On each arm of a spraying drone, a motor controller rides on the tube behind the motor. Design the piece that holds it there.

Datum: the tube's axis, with x = 0 at the inner controller screw.
- Tube: carbon, 40 mm, ground to h9. It may not be drilled here.
- A deck plate, 39.6 mm wide and 5 mm thick, lies with its underside 26 mm above the axis. The controller, 39 mm wide at its foot, stands on it. Two M4 screws come down through both, at x = 0, y = 15 and x = 42, y = −15.
- A cover drops over everything. At screw height its inner faces are 51.5 mm apart. Its M3 screws enter from both sides at x = −8 and 50, 32 mm above the axis.
- A flexible 8 mm hose runs underneath, its centre 34 mm below the axis at x = −14, 36 mm at x = 3 and lower beyond.
- Under 1 kg in all, with constant vibration, and wet. 1,200 a year.

Without a hole in the tube, the piece has to grip it. It is a slit ring, 70 mm long, bored to 40.1 mm. Two M4 screws close the 2 mm slit in a block underneath, which ends 31 mm below the axis. At x = 3 the top of the hose is 32 mm below the axis (36 − 4), so a block only 1 mm deeper would chafe it. This one leaves the hose 1 mm and still seats the screw heads, which reach down to 30.5 mm. Its lower edges across the hose are rounded to 2 mm, so that a swinging hose is not cut.

On top, a channel 40 mm wide takes the deck with 0.2 mm to spare on each side. Its cheeks rise to 37 mm and carry the M3 threads for the cover. Across the cheeks the piece is 51 mm wide, so the cover slips over.

The controller screws stand 15 mm off centre, where nearly 13 mm of metal lies above the bore; on the centre line there would be 6. That gives room for 7.2 mm of thread.

Bore, pad and threads must agree, so the piece is milled from 6061-T6. The slit is cut last, because the ring would spring under the cutter. Anodising protects it.

CAD program (CadQuery, mm):

```python
"""Driver cradle. x runs outward along the tube's axis from the drone's centre: the brief's x = 0 is at 634 here."""

import math
import cadquery as cq

FIT = 0.1
SLIT = 2
SLIT_Z = -16
CLEAR = {3: 3.4, 4: 4.5, 5: 5.5, 6: 6.6}
PITCH = {3: 0.5, 4: 0.7, 5: 0.8, 6: 1.0, 8: 1.25, 12: 1.0, 16: 1.5, 18: 1.5}      # fine from M12 on
TUBE_D = 40
RING_R, BAND_R = 23.5, 24.5
CRADLE_FROM, CRADLE_TO, CRADLE_BAND, CRADLE_EARS, CRADLE_SCREWS = 620, 690, (642, 668), (637, 675), (646, 666)
PAD_Z, PAD_W, EAR_W, EAR_Z, EAR_SCREW_Z = 26, 51, 28, -31, -27      # the hose passes 1 mm below the block
DRIVER_SCREWS = [(634, 15), (676, -15)]
COVER_SCREWS = (626, 684)
COVER_SCREW_Z = 32
CRADLE_TOP = COVER_SCREW_Z + 5


def tap_drill(d, depth):
    """Diameter and full depth of the drilling under a thread."""
    return round(d - PITCH[d], 1), depth + 2.5 * PITCH[d]


def tapped(d, depth):
    """A blind tapped hole going down from the origin, with its drill point."""
    core, full = tap_drill(d, depth)
    tip = full + core / 2 / math.tan(math.radians(59))
    return (
        cq.Workplane("XZ")
        .polyline([(0, 0), (d / 2, 0), (d / 2, -depth), (core / 2, -depth), (core / 2, -full), (0, -tip)])
        .close()
        .revolve(360, (0, 0, 0), (0, 1, 0))
    )


def barrel(radius, start, end, top, blend=6.2):
    """A length of tube clamp: a ring with blocks on it, blended where the cutter meets the ring."""
    pad_z, ear_y = 21, EAR_W / 2
    reach = radius + blend
    # centres of the blends under the pad and beside the ears
    pad_c = (math.sqrt(reach**2 - (pad_z - blend) ** 2), pad_z - blend)
    ear_c = (ear_y + blend, -math.sqrt(reach**2 - (ear_y + blend) ** 2))
    k = radius / reach
    return (
        cq.Workplane("YZ", origin=(start, 0, 0))
        .moveTo(0, top)
        .lineTo(30, top)
        .lineTo(30, pad_z)
        .lineTo(pad_c[0], pad_z)
        .tangentArcPoint((pad_c[0] * k, pad_c[1] * k), relative=False)
        .tangentArcPoint((ear_c[0] * k, ear_c[1] * k), relative=False)
        .tangentArcPoint((ear_y, ear_c[1]), relative=False)
        .lineTo(ear_y, EAR_Z - 1)
        .lineTo(0, EAR_Z - 1)
        .mirrorY()
        .extrude(end - start)
    )


def tube_clamp(start, end, band, ears, top):
    """A slit ring with a pad on top and a block for the clamp screws below, whose lower edges are rounded to spare the hose."""
    low = -BAND_R - 0.3
    side = (
        cq.Workplane("XZ")
        .polyline([(start, top), (start, low), (ears[0] - 6, low), (ears[0], EAR_Z),
                   (ears[1], EAR_Z), (ears[1] + 6, low), (end, low), (end, top)])
        .close()
        .extrude(PAD_W / 2, both=True)
        .edges("|Y and <Z")
        .fillet(2)
        .edges(cq.selectors.BoxSelector((ears[0] - 7, -1, low - 0.1), (ears[1] + 7, 1, low + 0.1)))
        .fillet(6.5)
    )
    bore_d = TUBE_D + FIT
    bore = cq.Workplane("YZ", origin=(start, 0, 0)).circle(bore_d / 2).extrude(end - start)
    slit = cq.Workplane("XY", origin=(start, 0, EAR_Z - 1)).box(
        end - start, SLIT, SLIT_Z - EAR_Z + 1, centered=(False, True, False)
    )
    return (
        barrel(RING_R, start, end, top)
        .union(barrel(BAND_R, *band, top))
        .intersect(side)
        .cut(bore)
        .edges("%CIRCLE")
        .filter(lambda e: abs(e.radius() - bore_d / 2) < 1e-3)
        .chamfer(0.5)
        .cut(slit)
    )


def make_driver_cradle():
    cradle = tube_clamp(CRADLE_FROM, CRADLE_TO, CRADLE_BAND, CRADLE_EARS, CRADLE_TOP)
    pocket = cq.Workplane("XY", origin=(CRADLE_FROM, 0, PAD_Z)).box(
        CRADLE_TO - CRADLE_FROM, 40, CRADLE_TOP - PAD_Z, centered=(False, True, False)
    )
    cradle = cradle.cut(pocket)

    # clamp screws across the slit: clear on the +y side, tapped beyond
    pinch = [(x, EAR_SCREW_Z) for x in CRADLE_SCREWS]
    depth = EAR_W / 2 - SLIT / 2
    clear = cq.Workplane("XZ", origin=(0, EAR_W / 2, 0)).pushPoints(pinch).circle(CLEAR[4] / 2).extrude(depth)
    thread = cq.Workplane("XZ", origin=(0, -SLIT / 2, 0)).pushPoints(pinch).circle(4 / 2).extrude(depth)
    cradle = cradle.cut(clear).cut(thread)

    for x, y in DRIVER_SCREWS:
        cradle = cradle.cut(tapped(4, 7.2).translate((x, y, PAD_Z)))

    cover = (
        cq.Workplane("XZ")
        .pushPoints([(x, COVER_SCREW_Z) for x in COVER_SCREWS])
        .circle(3 / 2)
        .extrude(PAD_W / 2, both=True)
    )
    return cradle.cut(cover)


result = make_driver_cradle()
```
